In each foot of a two-legged robot, this front member hangs the sole from the free-running end of the ankle's roll axis, so it carries load but no drive torque. Measured from that axis, the bearing's hub has a 6 mm pilot and eight M3 threads on a 20 mm circle, the foot's cross block is 45 mm wide with M3 threads 67 mm below, at 6 and 18 mm to each side, and the sole's upper face is 73 mm below; the ankle's body turns 2.5 mm behind the mounting face, and the middle of the bearing lies 6 mm behind it. When the 10 kg robot stands on its toes about 145 N passes down through the member, together with fore-and-aft knocks, and two are needed a year.

Standing on the toes is a mild load, so mass and stiffness against knocks decide the shape. The part is a 3 mm cheek of 6061, as wide as the cross block, rounded about the axis and square at the sole.

Two pockets, 2 mm deep, leave a 1 mm skin. Between them stands a rib 6 mm wide, and 4 mm of full thickness remains along each edge. These resist fore-and-aft bending, for which a bare 1 mm skin would be too soft. The section left is 45 x 3 - 2 x 15.5 x 2 = 73 mm2, so 145 N gives only 2 MPa of plain compression. Bending gives more: the section's centre lies 1.9 mm in front of the mounting face and the bearing's middle 6 mm behind it, and 145 x 7.9 = 1,150 N mm over a section modulus of 27 mm3 is 43 MPa. The sum, 45 MPa, is a sixth of the 276 MPa at which 6061-T6 yields.

A curved groove takes more metal from the free end, outside the hub's screws. Pockets, pilot and holes are all milled from the inner face in one set-up, so the plate is never turned over.

CAD program (CadQuery, mm):

```python
"""Foot upright. The roll axis is the z axis, y runs down to the sole, and the inner face, which is the mounting face, lies on z = 0."""

import cadquery as cq

PLATE = 3
SKIN = 1  # what a lightening pocket leaves
LEAD = 0.3  # lead-in on seats, pilots and journals
CLEAR = {2: 2.4, 2.5: 2.9, 3: 3.4, 4: 4.5}
HORN_D, HORN_PCD = 28, 20
PILOT = 6
CHEEK_W = 45
CHEEK_SCREWS = (-18, -6, 6, 18)
CHEEK_RIB = 6
CHEEK_GROOVE = 17.8, 6.6  # radius and width of the pocket round the free end
UPRIGHT_H = 73
FOOT_BLOCK = (7, 12)

screws_at = UPRIGHT_H - FOOT_BLOCK[1] / 2
length = UPRIGHT_H
rib = CHEEK_RIB

plate = (
    cq.Workplane("XY")
    .moveTo(-CHEEK_W / 2, 0)
    .threePointArc((0, -CHEEK_W / 2), (CHEEK_W / 2, 0))
    .lineTo(CHEEK_W / 2, length)
    .lineTo(-CHEEK_W / 2, length)
    .close()
    .extrude(PLATE)
    .edges("|Z and >Y")
    .fillet(1)
)

# lightening pockets on either side of the rib
edge = CHEEK_W / 2 - 4
y0, y1 = HORN_D / 2 + 1, screws_at - 6
middle = (edge + rib / 2) / 2
pockets = (
    cq.Workplane("XY")
    .pushPoints([(-middle, (y0 + y1) / 2), (middle, (y0 + y1) / 2)])
    .rect(edge - rib / 2, y1 - y0)
    .extrude(PLATE - SKIN)
    .edges("|Z")
    .fillet(4)
)

# pocket round the free end
radius, width = CHEEK_GROOVE
inner, outer = radius - width / 2, radius + width / 2
groove = (
    cq.Workplane("XY")
    .moveTo(-outer, 0)
    .threePointArc((0, -outer), (outer, 0))
    .threePointArc((radius, width / 2), (inner, 0))
    .threePointArc((0, -inner), (-inner, 0))
    .threePointArc((-radius, width / 2), (-outer, 0))
    .close()
    .extrude(PLATE - SKIN)
)

plate = plate.cut(pockets).cut(groove)

# hub screws, and the pilot with its lead-in on the mounting face
plate = (
    plate.faces(">Z")
    .workplane(origin=(0, 0, 0))
    .polarArray(HORN_PCD / 2, 45, 360, 8)
    .hole(CLEAR[3])
)
plate = (
    plate.faces("<Z")
    .workplane(origin=(0, 0, 0))
    .cskHole(PILOT, PILOT + 2 * LEAD, 90)
)

# foot block screws
plate = (
    plate.faces(">Z")
    .workplane(origin=(0, 0, 0))
    .pushPoints([(x, screws_at) for x in CHEEK_SCREWS])
    .hole(CLEAR[3])
)

result = plate
```
